A gripper's air slide lifts a jaw under a formed tube, and this part joins the two: it hangs under the slide's steel crosshead and carries the jaw out in front. From the slide's axis, the crosshead, 38 mm deep, has four M5 threads at 12 mm to each side and 11 mm to front and back, and two 4 mm dowels 13 mm to front and back, which stand out 6 mm; the jaw is of acetal, and its foot is 40 mm wide, reaches from 31 to 82 mm in front, and has M8 threads on the centre line at 43 and 71 mm. The tube pushes down with 415 N at 68 mm and outward with 110 N, 40 mm above this part. It works over an open press die, where nothing may fall out, in emulsion, and two a year are needed.

This is a short cantilever that moves with the slide, so I make it from 6061-T6: a plain bar milled from a block and anodised against the emulsion. It weighs about 0.2 kg.

It is 40 mm wide like the jaw's foot, and runs from the crosshead's back edge, 19 mm behind the axis, to the foot's end at 82 mm.

The weakest place is the front row of M5 screws. There the moment is 415 × 57 + 110 × 49 = 29,000 Nmm. The counterbores and a dowel hole leave at least 16 mm of width, so at 18 mm thickness the stress is 29,000 / (16 × 18² / 6) = 34 MPa, well within 6061.

All screws go in from below, with their heads sunk. A loose one would drop into the die, so the M5 screws get medium thread locker, and the M8 screws, which hold in acetal, a nylon patch. The dowel holes are blind, 7 mm deep from the top, so a loose dowel stays shut in between arm and crosshead and can't drop into the die. The front hole is round, with only about 0.01 mm of play on its dowel. With two such holes, a small error in their 26 mm pitch would keep the arm from going on, so the back one is a slot along the arm, 4.02 mm wide and 5 mm long.

The part in FreeCAD (millimetres):

```python
"""Crotch arm."""

import FreeCAD as App
import Part
from FreeCAD import Vector

HEAD_SCREW = (12, 11)
HEAD_DOWEL_Y = 13
HEAD_DOWEL_DEEP = 7  # blind in crosshead and arm, so that no dowel can drop into the die
ARM_WIDE = 40
ARM_BACK = -19
CROTCH_ARM = (82, 18)
CROTCH_JAW_SCREW_Y = (43, 71)
SIDES = (1, -1)
CLEARANCE = {3: 3.4, 4: 4.5, 5: 5.5, 6: 6.6, 8: 9, 10: 11}
COUNTERBORE = {4: 8, 5: 10, 6: 11, 8: 15, 10: 18}
SLIP = 0.02
SLOT_TRAVEL = 1


def both(*points):
    """The points and their mirror images about x = 0."""
    return [(s * p[0], *p[1:]) for p in points for s in SIDES]


def square(x, y):
    return both((x, y), (x, -y))


def counterbore(size, point, sink):
    """A screw hole through the arm, with its head sunk into the underside."""
    base = Vector(*point, 0)
    hole = Part.makeCylinder(CLEARANCE[size] / 2, CROTCH_ARM[1], base)
    return hole.fuse(Part.makeCylinder(COUNTERBORE[size] / 2, sink, base))


def ream(size, point, depth, sink):
    """A dowel hole in the top face. sink: a lead-in chamfer."""
    r = (size + SLIP) / 2
    hole = Part.makeCylinder(r, depth, Vector(*point, CROTCH_ARM[1] - depth))
    return hole.fuse(Part.makeCone(r, r + sink, sink, Vector(*point, CROTCH_ARM[1] - sink)))


def slot(size, point, depth):
    """The second dowel of a pair goes into a slot, which takes up the error in their pitch."""
    r, half = (size + SLIP) / 2, SLOT_TRAVEL / 2
    a, b = Vector(r, -half, 0), Vector(r, half, 0)
    c, d = Vector(-r, half, 0), Vector(-r, -half, 0)
    outline = Part.Wire([
        Part.LineSegment(a, b).toShape(),
        Part.Arc(b, Vector(0, half + r, 0), c).toShape(),
        Part.LineSegment(c, d).toShape(),
        Part.Arc(d, Vector(0, -half - r, 0), a).toShape(),
    ])
    outline.translate(Vector(*point, CROTCH_ARM[1] - depth))
    return Part.Face(outline).extrude(Vector(0, 0, depth))


HEAD_SCREWS, HEAD_DOWELS = square(*HEAD_SCREW), [(0, s * HEAD_DOWEL_Y) for s in SIDES]
CROTCH_JAW_SCREWS = [(0, y) for y in CROTCH_JAW_SCREW_Y]
CROTCH_ARM_HOLES = [*[counterbore(5, p, 6.5) for p in HEAD_SCREWS],
                    ream(4, HEAD_DOWELS[0], HEAD_DOWEL_DEEP, 0.4),
                    *[counterbore(8, p, 8.5) for p in CROTCH_JAW_SCREWS],
                    slot(4, HEAD_DOWELS[1], HEAD_DOWEL_DEEP)]

arm = Part.makeBox(ARM_WIDE, CROTCH_ARM[0] - ARM_BACK, CROTCH_ARM[1], Vector(-ARM_WIDE / 2, ARM_BACK, 0))
upright = [e for e in arm.Edges if e.BoundBox.ZLength > CROTCH_ARM[1] / 2]
arm = arm.makeFillet(2, upright)

result = arm.cut(CROTCH_ARM_HOLES).removeSplitter()
Part.show(result)
```
